Above the inlet of a chaff cutter, a cross piece must join the side plates, take the hood's clamping screw and house the hood's safety switch out of the flying chaff.

Datum: the housing's rear face, at mid-width, level with the hood's underside.
- Side plates: 223.9 mm between inner faces; welded mild steel.
- Hood: lies flat on top. Its M8 screw is 21 mm forward, pulling about 1 kN.
- Chute cover: its front edge ends 4 mm behind the rear face, with its top 42 mm down.
- Switch: 70 × 30 × 28 mm deep, centred at x 72, 22 mm down. M4 screws at x 60 and 82 and a 12 mm cable gland at x 98, all from behind.
- Switch tongue: hangs from the hood. Its 2 mm thick foot covers x 46–60, 14–24 mm forward, and arrives on an arc from the front.
- A 25 mm shaft crosses 56 mm forward, 53 mm down. At each end it runs in a 44 mm boss, which stands 12 mm in from the side plate.

2,000 a year.

A channel open downward answers all three jobs: its top carries the hood, its rear flange closes the inlet, and its front flange shields the switch.

It is 3.04 mm mild steel S235, laser-cut, folded twice and MIG-welded between the plates. The top is 44 mm wide, which leaves 38 mm inside for the 28 mm deep switch. The rear flange reaches 42 mm down, level with the top of the chute cover, and leaves a 4 mm slit in front of it. The front one stops at 31 mm, covering most of the switch while staying about 12.5 mm clear of the shaft and 3 mm clear of its bosses.

A 9 mm hole passes the hood screw into a nut welded below. The tongue's foot is thinner than the sheet, so it sinks into a 17 mm square opening and the hood can lie flat. The opening leaves 5.5 mm in front of the tongue for its arc.

The rear flange has two 4.5 mm holes and one of 12.3 mm for the gland.

CAD program (FreeCAD, mm):

```python
"""Bridge. Closes the inlet above the chute, takes the hood's knob screw, and shields the hood switch from flying chaff.

The origin is at mid-width, 277 mm forward of the brief's datum and 131.1 mm below it.
x points to the right as seen from the front, y to the rear and z up.
"""

import math

import FreeCAD as App
import Part
from FreeCAD import Vector

SHEET = 1.9
PLATE = 3.04
M4_HOLE = 4.5
M8_HOLE = 9
HALF = 115
INSIDE = HALF - PLATE
BACK = 277
HOOD_R = 133
TOP = HOOD_R - SHEET
KNOB_Y = 256
BRIDGE_FRONT = (233, 100)
SWITCH_Z = 109
SWITCH_SCREWS = (60, 82)
GLAND_X = 98
TONGUE = (47, 258)


def line(start, end):
    return Part.makeLine(Vector(-INSIDE, *start), Vector(-INSIDE, *end))


def bend(y, z, radius, side):
    """Quarter circle about (y, z), from the top to the rear (side 1) or the front (side -1)."""
    d = radius * math.sqrt(0.5)
    return Part.Arc(
        Vector(-INSIDE, y + side * radius, z),
        Vector(-INSIDE, y + side * d, z + d),
        Vector(-INSIDE, y, z + radius),
    ).toShape()


# The section of folded sheet: inside radius PLATE at every bend.
front = BRIDGE_FRONT[0]
bend_front = front + 2 * PLATE
bend_back = BACK - 2 * PLATE
bend_z = TOP - 2 * PLATE
section = Part.Wire([
    line((BACK, 89), (BACK, bend_z)),
    bend(bend_back, bend_z, 2 * PLATE, 1),
    line((bend_back, TOP), (bend_front, TOP)),
    bend(bend_front, bend_z, 2 * PLATE, -1),
    line((front, bend_z), BRIDGE_FRONT),
    line(BRIDGE_FRONT, (front + PLATE, BRIDGE_FRONT[1])),
    line((front + PLATE, BRIDGE_FRONT[1]), (front + PLATE, bend_z)),
    bend(bend_front, bend_z, PLATE, -1),
    line((bend_front, TOP - PLATE), (bend_back, TOP - PLATE)),
    bend(bend_back, bend_z, PLATE, 1),
    line((BACK - PLATE, bend_z), (BACK - PLATE, 89)),
    line((BACK - PLATE, 89), (BACK, 89)),
])
bridge = Part.Face(section).extrude(Vector(2 * INSIDE, 0, 0))

knob_hole = Part.makeCylinder(M8_HOLE / 2, PLATE, Vector(0, KNOB_Y, TOP - PLATE))

tongue_hole = Part.makeBox(
    17, 17, PLATE,
    Vector(TONGUE[0] + 5.5 - 17 / 2, TONGUE[1] - 2 - 17 / 2, TOP - PLATE),
)
corners = [
    e for e in tongue_hole.Edges
    if abs(e.Vertexes[0].Z - e.Vertexes[1].Z) > PLATE / 2
]
tongue_hole = tongue_hole.makeFillet(1, corners)

switch_holes = [
    Part.makeCylinder(M4_HOLE / 2, PLATE, Vector(x, BACK, SWITCH_Z), Vector(0, -1, 0))
    for x in SWITCH_SCREWS
]
gland_hole = Part.makeCylinder(
    12.3 / 2, PLATE, Vector(GLAND_X, BACK, SWITCH_Z), Vector(0, -1, 0)
)

result = bridge.cut([knob_hole, tongue_hole, *switch_holes, gland_hole])
Part.show(result)
```
